A crankshaft has two cams with caged rollers on them, and a taper roller bearing at each end. Something must keep each cage from wandering off its cam.

- Shaft: 20 mm journal; cam 32 mm, offset 0.7 mm. Right under this part the journal has a run-out for the grinding wheel, 19.4 mm in diameter and 0.8 mm wide.
- The part sits between the cam's end and the bearing's inner ring, in a gap of nominally 0.8 mm. Its thickness also sets the shaft's end play, wanted at 0.02 mm, and bearings vary.
- Cage: steel, 33.5 to 44.5 mm diameter, concentric with the cam, sliding on this part at up to 4,000 rpm shaft speed.
- Around it: a 48 mm recess that turns slowly, with its floor 0.5 mm away on the bearing side.
- Grease only, for life.
- Needed: 1,600 a year.

A steel cage slides on this face with little grease, so I choose phosphor bronze. It is a flat washer turned and parted from tube, tumbled, and ground on both faces.

The outside is 40 mm. On the side where the cam throws the cage furthest out, the cage's inner edge is at 16.75 + 0.7 = 17.45 mm radius, so a centred washer covers 2.55 mm of it. It also stays 4 mm clear of the recess wall. The 20.1 mm bore slips over the journal, but over the 19.4 mm run-out the washer can sit 0.35 mm off centre. That still leaves 2.2 mm of cover and 3.65 mm to the wall.

The gap is nominally 0.8 mm. Lapping only takes metal off, so a washer made at 0.8 mm could not fill a gap that comes out wider, and the shaft would be loose. The blanks are therefore ground to 0.9 mm, which serves for a gap up to 0.1 mm over nominal. The model below is the blank. At assembly each is lapped to suit the bearings in hand, until the shaft has 0.02 mm of end play. That way one cheap part does the work of a separate adjusting shim.

The model, in FreeCAD:

```python
"""Guide washer."""

import FreeCAD as App
import Part
from FreeCAD import Vector

FLOAT = 0.1  # the bore's play on the journal, on the diameter
WASHER_D, WASHER_W = 40, 0.9  # they guide the cages; blanks for a gap of nominally 0.8, lapped to leave the shaft 0.02 of end play
SHAFT_BEARING = (20, 37, 12, 9)  # taper roller 32904
JOURNAL_D = SHAFT_BEARING[0]

washer = Part.makeCylinder(WASHER_D / 2, WASHER_W)
bore = Part.makeCylinder((JOURNAL_D + FLOAT) / 2, WASHER_W + 2, Vector(0, 0, -1))

result = washer.cut(bore)
Part.show(result)
```
